This lid closes a crawler's gear case against dust and carries about 2 kg of equipment. Coordinates in mm: x aft and y sideways from the middle axle's centre, z above the floor.

- Case rim: z 71 and 78 wide for x −138 to 68, z 82 and 90 wide for x 68 to 163. Opening: 60 wide, x −132 to 157. Sealing cords lie at y ±31.9 and stop 4 mm before and behind the step at x 68; flange sealant closes the step.
- Rim threads, M3: x −118, −73, −22, 28 at y ±35.5; x 84, 153 at y ±39.5.
- Gear tips reach z 78, lead clips z 80.1.
- Equipment stands at z 88.5 on M3 screws at (−114, ±19), (−102, ±27.5), (20, ±17), (85, ±27.5), (96, ±18), and 4 mm dowels at (−104, 0), (20, 0).
- A camera block stands at z 93.5, aft of x 124; M4 at (149, ±28).
- Leads pass a grommet in a 16 mm hole at (109, 0).
- Housing skirts hang down to z 77: ahead of x −126.3, outside y ±35.3 as far as x 64.5, and outside y ±38.8 from there to x 67.5.
- 50 a year.

The gears stand 7 mm above the front rim, so the lid is a shallow box there and a flat plate behind. Milling from 6061 plate gives the stepped sealing faces and the equipment's deck without a casting pattern.

The inside roof is at z 82, 4 mm over the gear tips. That leaves a 6.5 mm deck for the M3 threads. Between them two pockets thin it to 3 mm to save weight. The threads run right through, so their screws need sealing compound.

The front box is 70 mm wide, to fit between the skirts, with 5 mm walls. A 2 mm flange outside them takes the front screws, whose heads sink into round recesses in the walls. At the back the lid rises to z 93.5. This 11.5 mm thickness holds blind M4 threads, which don't open the case.

The part in build123d (millimetres):

```python
"""Lid."""

import math
from build123d import *

SIDES = (-1, 1)
NOSE_X, TAIL_X, STEP_X = -138, 163, 68
HALF_W = 45
FRONT_TOP_Z = 71
REAR_TOP_Z = 82
CAVITY_HALF_W = 30
FLANGE_HALF_W, FLANGE_T, DECK_NOSE_X, DECK_HALF_W, DECK_Z = 38.5, 2, -126, 35, 88.5
RISER_X, RISER_Z, LID_CHAMFER, LID_FILLET = 119, 93.5, 8, 3.5
FLANGE_CORNER = 3  # the flanges' rear corners are chamfered, so that the rounds over them end blunt
LID_POCKET_X, LID_POCKET_R, LID_VAULTS, LID_VAULT_HALF_W, LID_VAULT_Z = -121, 5.5, ((-92, 12), (28, 66)), 22, 85.5
LID_HOLE_X, LID_HOLE_D = 109, 16  # cable way, wide enough for the plugs
FRONT_LID_SCREWS = [(x, s * 35.5, FRONT_TOP_Z + FLANGE_T) for x in (-118, -73, -22, 28) for s in SIDES]
REAR_LID_SCREWS = [(x, s * 39.5, REAR_TOP_Z + 2.5) for x in (84, 153) for s in SIDES]
BLOCK_SCREWS = [(149, s * 28, 101) for s in SIDES]
SHELL_T = 2.5
SHELL_FLOOR_Z = DECK_Z + SHELL_T
SHELL_SCREWS = [(85, s * 27.5, SHELL_FLOOR_Z) for s in SIDES]
SIDE_SCREW_X = -102
STAY_SEAT_Z = 93.5
STAY_SCREWS = [(SIDE_SCREW_X, s * 27.5, STAY_SEAT_Z) for s in SIDES]
BASE_T = 5
BASE_Z = DECK_Z + BASE_T
BETWEEN_Y = 17
BASE_DOWELS = [(-104, 0), (20, 0)]
BASE_SCREWS = [(x, s * y, BASE_Z) for x, y in ((-114, 19), (20, BETWEEN_Y)) for s in SIDES]
STACK_X = 120
STACK_HOLES = [(j * 24, k * 18) for j in SIDES for k in SIDES]
LONG_STANDOFFS = [(STACK_X + x, y, DECK_Z) for x, y in STACK_HOLES[:2]]
METRIC = {2: (0.4, 1.6, 2.4, 3.8, 2, 1.5, 0), 3: (0.5, 2.5, 3.4, 5.5, 3, 2.5, 6.72), 4: (0.7, 3.3, 4.5, 7, 4, 3, 8.96),
          5: (0.8, 4.2, 5.5, 8.5, 5, 4, 11.2), 6: (1, 5, 6.6, 10, 6, 5, 13.44), 8: (1.25, 6.8, 9, 13, 8, 6, 17.92),
          10: (1.5, 8.5, 11, 16, 10, 8, 22.4)}
LEAD_IN = 0.3
BLOCK_THREAD = 7.5
UP = (0, 0, 1)
DOWN = (0, 0, -1)
AFT = (1, 0, 0)
STANDING = (Align.CENTER, Align.CENTER, Align.MIN)


def facing(point, way):
    """The place at a point whose z runs along a direction."""
    return Plane(point, z_dir=way).location


def chamfered(outline):
    """The corners of an outline, with each (x, y, c) cut back by c."""
    points = []
    for before, here, after in zip([outline[-1], *outline], outline, [*outline[1:], outline[0]]):
        for other in (before, after) if len(here) > 2 else ():
            part = here[2] / math.dist(here[:2], other[:2])
            points.append((here[0] + (other[0] - here[0]) * part, here[1] + (other[1] - here[1]) * part))
        points += [here] * (len(here) == 2)
    return points


def shape(outline, plane=Plane.XZ):
    """A flat face from its corners, laid on a plane."""
    return plane * Face(Wire.make_polygon(chamfered(outline)))


def block(x, y, z, mode=Mode.ADD):
    with Locations((min(x), min(y), min(z))):
        Box(abs(x[1] - x[0]), abs(y[1] - y[0]), abs(z[1] - z[0]), align=Align.MIN, mode=mode)


def both(half):
    return (-half, half)


def drill(points, way, d, depth, mode=Mode.SUBTRACT):
    with Locations(*[facing(p, way) for p in points]):
        Cylinder(d / 2, depth, align=STANDING, mode=mode)


def seat(points, way, d, depth, lead_in=LEAD_IN):
    """Bored or reamed holes with a lead-in."""
    drill(points, way, d, depth)
    with Locations(*[facing(p, way) for p in points]):
        Cone(d / 2 + lead_in, d / 2, lead_in, align=STANDING, mode=Mode.SUBTRACT)


def pilot_depth(m, depth):
    return depth + 2 * METRIC[m][0]


def tap(points, way, m, depth):
    """Blind threads, with the tap drill's run-out under them."""
    drill(points, way, m, depth)
    drill(points, way, METRIC[m][1], pilot_depth(m, depth))


with BuildPart() as lid:
    block((NOSE_X, STEP_X - 0.1), both(FLANGE_HALF_W), (FRONT_TOP_Z, REAR_TOP_Z))
    chamfer(lid.edges().filter_by(Axis.Z).group_by(Axis.X)[-1], FLANGE_CORNER)
    block((NOSE_X, STEP_X), both(FLANGE_HALF_W), (REAR_TOP_Z, DECK_Z))
    with BuildSketch(Plane.XY.offset(FRONT_TOP_Z + FLANGE_T)):
        with Locations(*[(STEP_X, s * (DECK_HALF_W + 10)) for s in SIDES]):
            RectangleRounded(2 * (STEP_X - NOSE_X), 20, LID_FILLET, align=(Align.MAX, Align.CENTER))
        with Locations((DECK_NOSE_X, 0)):
            Rectangle(20, 2 * HALF_W, align=(Align.MAX, Align.CENTER))
    extrude(amount=DECK_Z - FRONT_TOP_Z, mode=Mode.SUBTRACT)
    rear = [(-HALF_W, REAR_TOP_Z), (HALF_W, REAR_TOP_Z), (HALF_W, RISER_Z, LID_CHAMFER), (-HALF_W, RISER_Z, LID_CHAMFER)]
    extrude(shape(rear, Plane.YZ.offset(STEP_X)), TAIL_X - STEP_X, dir=AFT)
    block((STEP_X, RISER_X), both(HALF_W), (DECK_Z, RISER_Z), Mode.SUBTRACT)
    with BuildSketch(Plane.XY.offset(FRONT_TOP_Z)):
        with Locations((LID_POCKET_X, 0)):
            RectangleRounded(TAIL_X - LID_POCKET_X, 2 * CAVITY_HALF_W, LID_POCKET_R, align=(Align.MIN, Align.CENTER))
    extrude(amount=REAR_TOP_Z - FRONT_TOP_Z, mode=Mode.SUBTRACT)
    with BuildSketch(Plane.XY.offset(REAR_TOP_Z)):
        for front, back in LID_VAULTS:
            with Locations(((front + back) / 2, 0)):
                RectangleRounded(back - front, 2 * LID_VAULT_HALF_W, LID_POCKET_R)
    extrude(amount=LID_VAULT_Z - REAR_TOP_Z, mode=Mode.SUBTRACT)
    drill(FRONT_LID_SCREWS + REAR_LID_SCREWS, UP, 6, 20)
    drill(FRONT_LID_SCREWS + REAR_LID_SCREWS, DOWN, METRIC[3][2], 3)
    for points, d in ((SHELL_SCREWS + STAY_SCREWS + LONG_STANDOFFS + BASE_SCREWS, 3), ([(LID_HOLE_X, 0)], LID_HOLE_D)):
        drill([(p[0], p[1], REAR_TOP_Z) for p in points], UP, d, RISER_Z - REAR_TOP_Z)
    seat([(x, y, DECK_Z) for x, y in BASE_DOWELS], DOWN, 4, DECK_Z - REAR_TOP_Z)
    tap([(x, y, RISER_Z) for x, y, _ in BLOCK_SCREWS], DOWN, 4, BLOCK_THREAD)

result = lid.part
```
